- Brings fire water through a robot's rear wall to a pipe elbow inside.
- Datum: the elbow's end face, distances outward along the tube.
- Elbow: 304 stainless, 76.1 x 2.9 mm, permanently joined so that nothing can leak indoors.
- Wall: an 88 mm opening, outer face at 315 mm. A seal carrier with a 78.2 mm bore sits at 317 to 327 mm.
- Valve: G2 1/2 internal thread, 20 mm deep, from its mouth at 357 mm to 377 mm.
- An automatic drain valve, G1/4, must point down between carrier and valve.
- Water: 40 L/s at 8 bar, proof 12 bar; clear bore at least 65 mm.
- Hoses pull up to 1,500 N sideways at 573 mm.
- 100 a year.

Hose pull, not pressure, sets the wall. Outside the robot's wall, the weakest place is the thread's relief, 71.6 mm outside and 65 mm inside. There 1,500 N on a 222 mm lever gives 333 N m and 29 MPa, while 12 bar adds only about 12 MPa of hoop stress. The weld to the elbow is worse off if the seal carrier, which has 0.1 mm of play round the tube, takes none of the pull: 1,500 N on 573 mm gives 860 N m, and 73 MPa in the elbow's 2.9 mm wall. 304 yields at about 200 MPa, so both places hold.

I start from thick 304 tube, 80 mm outside, and turn both ends. A 2 mm bevel brings the inner end to 76 mm, to match the outside of the elbow for a butt weld. Inside, the elbow is 70.3 mm wide, and a 65 mm bore right to the end would leave a 2.65 mm ledge at the weld's root. So this end is bored out to 70.3 mm, tapering back to 65 mm over 11 mm. Its wall is 2.85 mm there, and the same 860 N m puts 74 MPa in it. From 305 to 348 mm the outside is turned to 78 mm, a smooth land for the wall seal that also leaves it room to find its place along the tube. The G2 1/2 thread fills the last 21 mm.

The G1/4 port is at 339 mm on the underside, clear of the carrier, through 6.5 mm of wall. The wall seal slides over this port on its way in, and a sharp edge could cut it, so the edge is rounded by 1 mm and polished. That leaves 5.5 mm of thread for the drain valve, four turns. The tube is passivated after welding.

The part in CadQuery (millimetres):

```python
"""Feed tube. Butt-welded to the elbow, so that the main has no joint inside the hull; the main valve screws onto its G2 1/2 thread.
z runs outward from the elbow's end face, and y points down."""

import cadquery as cq

G14 = (13.157, 1.337)
G212 = (75.184, 2.309)
TAIL = 378
BORE = 65
ELBOW_R = 63
ELBOW_BORE, TAPER_L = 70.3, 11  # the tube's inner end opens to the elbow's bore, so that the weld's root has no ledge
FEED_D = 80
FEED_END = 440
DRAIN_Y = 402
FEED_LAND = 78
FEED_LAND_START = TAIL - 10

FEED_L, FEED_LAND_AT, FEED_THREAD = FEED_END - ELBOW_R, FEED_LAND_START - ELBOW_R, 26

r, land, start, thread = FEED_D / 2, FEED_LAND / 2, FEED_LAND_AT, FEED_L - FEED_THREAD
tube = (
    cq.Workplane("XZ")
    .polyline([
        (ELBOW_BORE / 2, 0), (r - 2, 0), (r, 2), (r, start - 1), (land, start), (land, thread - 3),
        (G212[0] / 2, thread), (35.8, thread), (35.8, thread + 5), (G212[0] / 2, thread + 5),
        (G212[0] / 2, FEED_L - 1.6), (G212[0] / 2 - 1.6, FEED_L), (BORE / 2, FEED_L), (BORE / 2, TAPER_L),
    ])
    .close()
    .revolve(360, (0, 0, 0), (0, 1, 0))
)
drain = (
    cq.Workplane("XZ", origin=(0, land + 1, DRAIN_Y - ELBOW_R))
    .circle(G14[0] / 2)
    .extrude(13)
)
tube = tube.cut(drain)
tube = tube.edges(">Y").fillet(1)  # the port's outer edge, polished: the wall seal slides over it

result = tube
```
